- Job: a lug on a bicycle's seat stay that carries one corner of a heavy unit mounted over the rear wheel.
- Datum: the axis of the stay, a straight steel tube 16 mm across.
- The mounting point lies 30 mm above that axis, square to the tube.
- A steel spacer, 16 mm across and 11 mm long, is welded to the lug's outer face around that point. This face lies 4 mm outboard of the tube's centre plane.
- After welding, the spacer is drilled through and tapped M6 from outside. Drill and tap must be able to run out.
- Load: 1.5 kN in the lug's plane, if one lug takes a whole side. It acts 18 mm outboard of the tube's centre plane.
- Dry use.
- Four a year.

The load sits 18 mm to the side, so the lug mainly bends outwards: 1.5 kN × 18 mm = 27 N m. I cut it from 8 mm S355 plate and centre it on the tube, which puts the outer face at the required 4 mm. Just below the spacer it is about 24 mm wide, and the stress is 27,000/(24 × 8²/6) = 105 MPa.

The foot is 32 mm long and rests on the crown of the tube, where it can be welded along both sides. From there the sides taper to a round head of 10 mm radius, which leaves 2 mm of plate round the spacer for its weld.

The 8 mm hole is larger than an M6 thread, so drill and tap pass through without touching the lug. A flat outline with one hole needs only laser cutting; no bending or machining follows.

The part in CadQuery (millimetres):

```python
"""Rack eye. The stay's axis runs along X at Y = 0, Z = 4; Y points from it to the mounting point."""

import cadquery as cq

DROPOUT_T = 8
STAY_D = 16
RACK_EYE_H = 30
EYE_FOOT = 32
RACK_EYE_R = 10
EYE_HOLE = 8


def eye(height, r, hole):
    return (
        cq.Workplane("XY")
        .moveTo(-EYE_FOOT / 2, STAY_D / 2)
        .lineTo(EYE_FOOT / 2, STAY_D / 2)
        .lineTo(r, height)
        .threePointArc((0, height + r), (-r, height))
        .close()
        .moveTo(0, height)
        .circle(hole / 2)
        .extrude(DROPOUT_T)
    )


def make_rack_eye():
    return eye(RACK_EYE_H, RACK_EYE_R, EYE_HOLE)


result = make_rack_eye()
```
